Cables run through the middle of a robot joint, inside a motor shaft that spins at up to 3,000 rpm. They need a lining that is held by the joint's output, and so carries the output's angle to a magnetic encoder ring at the rear. Measured from the shoulder on which it stands: an 18 mm bore holds it over the first 14 mm; a PTFE-lined bush of 18 mm bore, turning with the shaft, steadies it from 68 to 88 mm; the encoder ring, also of 18 mm bore, sits from 109.2 to 111.7 mm and has a lip that stops on the lining's end. The cables lie about 12 mm across, and their plugs should pass too. It carries no torque beyond the bush's friction. Three joints in each of 20 robots a year use it.

With three 18 mm bores in a row, this can be plain tube, with no steps to turn. I cut it to 111.7 mm from precision stainless tube, face and chamfer both ends, and grind the outside to 17.96 mm. That leaves 0.04 mm for running in the bush and for adhesive at the seat.

The bore is 16 mm, the most I can give the plugs while keeping about 1 mm of wall. That is enough, as the tube carries hardly any load.

Stainless 304 gives the PTFE lining a smooth, hard surface that won't rust, and it is barely magnetic, which matters beside an encoder ring. At full speed the bush rubs at π × 0.018 × 50 = 2.8 m/s. That is fast for such a lining, although it is almost unloaded, so its wear has to be tested.

CAD program (CadQuery, mm):

```python
"""Large centre tube. Heights run from the joint's seam, so the shoulder on which it stands is at z = 13."""

import cadquery as cq

TUBE_PLAY = 0.04
COLLAR_H = 11
CAN_END = 102
TUBE_D = 18
BRAKE_H = 16
FLOOR_STEP = 1
RING_H = 2.5
RING_OVER = 1
RING_GAP = 0.7
TUBE_STOP = 1


def ring_seat(output):
    """The underside of the motor's or the output's encoder ring."""
    return CAN_END + BRAKE_H + RING_OVER + output * (RING_H + RING_GAP)


r, hole, low, high = (TUBE_D - TUBE_PLAY) / 2, TUBE_D / 2 - 1, COLLAR_H + FLOOR_STEP + TUBE_STOP, ring_seat(True) + RING_H

tube = (
    cq.Workplane("XY", origin=(0, 0, low))
    .circle(r)
    .extrude(high - low)
    .faces("<Z or >Z")
    .chamfer(0.3)
    .faces(">Z")
    .workplane()
    .hole(2 * hole)
)

result = tube
```
